Each side of a crawler's tow bail has an arm that ends short of the tow link's hinge. This part bridges the distance; ten a year.

Measure u along the arm from its pivot and v across it.
- The arm overlaps the part up to u = 175, with 9 mm holes at u = 122 and 158, v = -16 and 8.
- The link hinges on a 10 mm pin at u = 252, v = 8.
- A rest for the link is welded on near u = 313, v = -15.
- The link's bar is 42 mm deep. On its rest it points 47° from +u toward -v, and it swings up 80° from there, further the same way. An M8 screw head, 13 mm across, must stop it there.
- Pin length allows 8 mm of thickness.

In the worst recovery one side takes 2,000 N, on a line through the arm's pivot and 146 mm from the hinge. Sewage and grit.

The worst recovery bends the part at its hinge: 2,000 × 146 = 292 N m. In 8 mm plate, 52 mm wide and less the 10 mm hole, the section modulus is about 2,930 mm³. That gives 100 MPa, and about 105 with the direct pull, roughly half the yield of 304.

I choose 304 because the rest is welded on. The outline is laser-cut, and the holes are then finished in a jig, since pin and threads need better holes than the laser leaves.

It runs from u = 105 to 335, far enough to back up the rest, with 18 mm corners at the free end. The four arm holes are tapped M8, so no nuts are needed on the inside. A fifth M8 thread, 52 mm from the hinge, takes the stop screw; a sixth near the end is spare.

The part in FreeCAD (millimetres):

```python
"""Tow extension, as it sits on the crawler: the origin is the arm's pivot, x points forward and y up, and the arm slopes back and down at 47 degrees."""

import FreeCAD as App
import Part
from FreeCAD import Vector
from math import asin, cos, degrees, radians, sin


def polar(r, angle):
    return r * cos(radians(angle)), r * sin(radians(angle))


def grid(us, vs):
    return [(u, v) for u in us for v in vs]


HEAD = {3: 5.5, 4: 7, 5: 8.5, 6: 10, 8: 13, 10: 16, 12: 18}
PIN_D = 10
TOW_ANGLE = 47
EXTENSION_T = 8
ARM_SCREWS_UV = grid((122, 158), (-16, 8))
EXTENSION = (105, 335, -28, 24)
HINGE_UV = (252, 8)
LINK_HALF = 21
LINK_LIFT = 80


def on_arm(u, v):
    """Turns (u, v) into (x, y), from the arm's pivot."""
    c, s = polar(1, TOW_ANGLE)
    return -u * c + v * s, -u * s - v * c


HINGE = on_arm(*HINGE_UV)
LINK_STOPS = [on_arm(322, 2), tuple(a + b for a, b in zip(HINGE, polar(52, 180 - LINK_LIFT - degrees(asin((LINK_HALF + HEAD[8] / 2) / 52)))))]  # spare screw, upper stop


def round_end(plate, u, r):
    """Rounds the two upright edges at u."""
    edges = [e for e in plate.Edges
             if abs(e.CenterOfMass.x - u) < 0.01 and abs(e.CenterOfMass.z - EXTENSION_T / 2) < 0.01]
    return plate.makeFillet(r, edges)


def holes(points, d):
    return [Part.makeCylinder(d / 2, EXTENSION_T, Vector(x, y, 0)) for x, y in points]


u0, u1, v0, v1 = EXTENSION
plate = Part.makeBox(u1 - u0, v1 - v0, EXTENSION_T, Vector(u0, v0, 0))
plate = round_end(plate, u0, 4)
plate = round_end(plate, u1, 18)
plate = plate.rotated(Vector(0, 0, 0), Vector(0, 0, 1), 180 + TOW_ANGLE)

screws = holes([on_arm(*uv) for uv in ARM_SCREWS_UV] + LINK_STOPS, 8)
pin = holes([HINGE], PIN_D)

result = plate.cut(screws + pin)
Part.show(result)
```
